This sheet forms the top and front of a gas grill's lid, spans two end plates 404 mm apart over their outer faces, and shuts on a firebox 406 mm wide and 318 mm deep with a 12 mm front rim. Heights count from that rim: the hinge axis is 17 mm up and 264 mm behind the firebox's front face, a fixed rear upstand fills a radius of 73 mm round the axis and must be cleared through 90 degrees, and food needs 100 mm over a grate that lies 5 mm below the rim, within a limit of 150 mm. A latch pulls down with 200 N on a catch plate held by two M4 screws, 10 mm up and 13 mm either side of the middle, which needs 1.5 mm of adjustment each way. It is used hot and outdoors, and 15,000 are made a year.

Headroom and the upstand fix the profile. The top is 112 mm above the rim, which gives 116 mm over the grate. It runs back to 17 mm behind the hinge axis and ends in a lip turned down 15 mm. The lip's edge passes the axis at 81.6 mm, about 9 mm outside the upstand.

In front the sheet slopes down to a vertical face 40 mm high, which gives the catch plate a flat seat. A 15 mm flange turned in at the bottom rests on the firebox's front rim and stiffens the edge that the latch pulls on.

The whole is one piece of 1 mm 304 stainless, blanked in a die and folded: first the side flanges, then the bends across. The flanges are 15 mm wide, mitred at the bends, and lap the end plates for spot welding.

The catch plate's holes are upright slots, 7.5 x 4.5 mm, which give the 1.5 mm each way.

The part in FreeCAD (millimetres):

```python
"""Hood, as it lies shut. z = 0 is the firebox's rim; y = 0 is the middle of the firebox's depth, 159 mm behind its front face.
BOX_H and LATCH_Z, the height of the latch's pivot, count from the firebox's floor, and KEEPER_X counts up from that pivot."""

import FreeCAD as App
import Part
from FreeCAD import Vector
from math import atan2, degrees, radians, tan

T = 1
RELIEF = 0.5  # straight metal that sets a bend free of its neighbours
SETBACK = 2 * T + RELIEF  # from a flange's outer face to the edge of its plate
LAP = 15  # spot-welded flanges
HALF_W = 203
HALF_D = 159
BOX_H = 139
HOOD_H = 112
HOOD_LIP = 40
HOOD_TOP = 163
HINGE_Y, HINGE_Z = 105, 17
HOOD_BACK = HINGE_Y + HINGE_Z  # so the open hood lies flat on the rim
LATCH_Z = 129
KEEPER_X = 20
KEEPER_SCREWS = [(KEEPER_X, -13), (KEEPER_X, 13)]
KEEPER_HOLE = 4.5
KEEPER_SET = 1.5
HOOD_PROFILE = [(HOOD_BACK, HOOD_H - LAP), (HOOD_BACK, HOOD_H), (HOOD_BACK - HOOD_TOP, HOOD_H),
                (-HALF_D, HOOD_LIP), (-HALF_D, 0), (LAP - HALF_D, 0)]
X, Z = Vector(1, 0, 0), Vector(0, 0, 1)


def ways(points):
    return [(Vector(*b) - Vector(*a)).normalize() for a, b in zip(points, points[1:])]


def turns(points):
    """The angle, to the left, at each corner of an open line."""
    return [degrees(atan2(a.cross(b).z, a.dot(b))) for a, b in zip(ways(points), ways(points)[1:])]


def inset(points, depth):
    """An open line, moved to its left."""
    left = [Z.cross(way) for way in ways(points)]
    moved = [Vector(*p) + (m + n) * (depth / (1 + m.dot(n)))
             for p, m, n in zip(points, left[:1] + left, left + left[-1:])]
    return [(p.x, p.y) for p in moved]


def bent_sheet(points, half):
    """A bent sheet, half to each side of x = 0: one face runs through the points, and the metal lies to its left."""
    inner = inset(points, T)
    outline = Part.makePolygon([Vector(-half, y, z) for y, z in [*points, *inner[::-1], points[0]]])
    sheet = Part.Face(outline).extrude(X * (2 * half))
    for corners, radius in ((points[1:-1], 2 * T), (inner[1:-1], T)):
        middles = [Vector(0, y, z) for y, z in corners]
        edges = [e for e in sheet.Edges if any((e.CenterOfMass - m).Length < 1e-4 for m in middles)]
        sheet = sheet.makeFillet(radius, edges)
    return sheet


def flange(middle, inward, up, length, height, mitres=(0, 0)):
    """A flange on a plate's edge. middle lies where their outer faces would meet; inward points into the plate."""
    half = length / 2
    bend = bent_sheet([(0, SETBACK), (0, 0), (SETBACK, 0)], half)
    corners = [(-half, SETBACK), (half, SETBACK), (half - mitres[1], height), (mitres[0] - half, height)]
    outline = Part.makePolygon([Vector(x, 0, z) for x, z in corners + corners[:1]])
    face = Part.Face(outline).extrude(Vector(0, T, 0))
    lap = bend.fuse(face).removeSplitter()
    lap.Placement = App.Placement(middle, App.Rotation(inward.cross(up), inward, up, "ZXY"))
    return lap


def wrapper(profile, half_width):
    """A sheet folded to a profile, with mitred flanges that lap over the end plates."""
    sheet = bent_sheet(profile, half_width - SETBACK)
    angles = turns(profile)
    clear = [2 * T * tan(radians(a / 2)) + RELIEF for a in angles]
    mitres = [(LAP - SETBACK) * tan(radians(a / 2 if a < 89 else a - 90)) for a in angles]
    laps = []
    for i, (a, b) in enumerate(zip(profile[1:-2], profile[2:-1])):
        a, b = Vector(half_width, *a), Vector(half_width, *b)
        way = (b - a).normalize()
        a, b = a + way * clear[i], b - way * clear[i + 1]
        laps.append(flange((a + b) * 0.5, X * -1, X.cross(way), (b - a).Length, LAP, mitres[i:i + 2]))
    other_side = Part.makeCompound(laps).mirror(Vector(0, 0, 0), X)
    return sheet.multiFuse(laps + other_side.Solids)


def keeper_slot(x, z):
    """An upright slot through the hood's front."""
    r = KEEPER_HOLE / 2
    low, high = z - KEEPER_SET, z + KEEPER_SET
    a, b = Vector(x - r, -HALF_D, low), Vector(x - r, -HALF_D, high)
    c, d = Vector(x + r, -HALF_D, high), Vector(x + r, -HALF_D, low)
    outline = Part.Wire([
        Part.LineSegment(a, b).toShape(),
        Part.Arc(b, Vector(x, -HALF_D, high + r), c).toShape(),
        Part.LineSegment(c, d).toShape(),
        Part.Arc(d, Vector(x, -HALF_D, low - r), a).toShape(),
    ])
    return Part.Face(outline).extrude(Vector(0, T, 0))


keeper_slots = [keeper_slot(-across, LATCH_Z - BOX_H + up) for up, across in KEEPER_SCREWS]

result = wrapper(HOOD_PROFILE, HALF_W).cut(keeper_slots).removeSplitter()
Part.show(result)
```
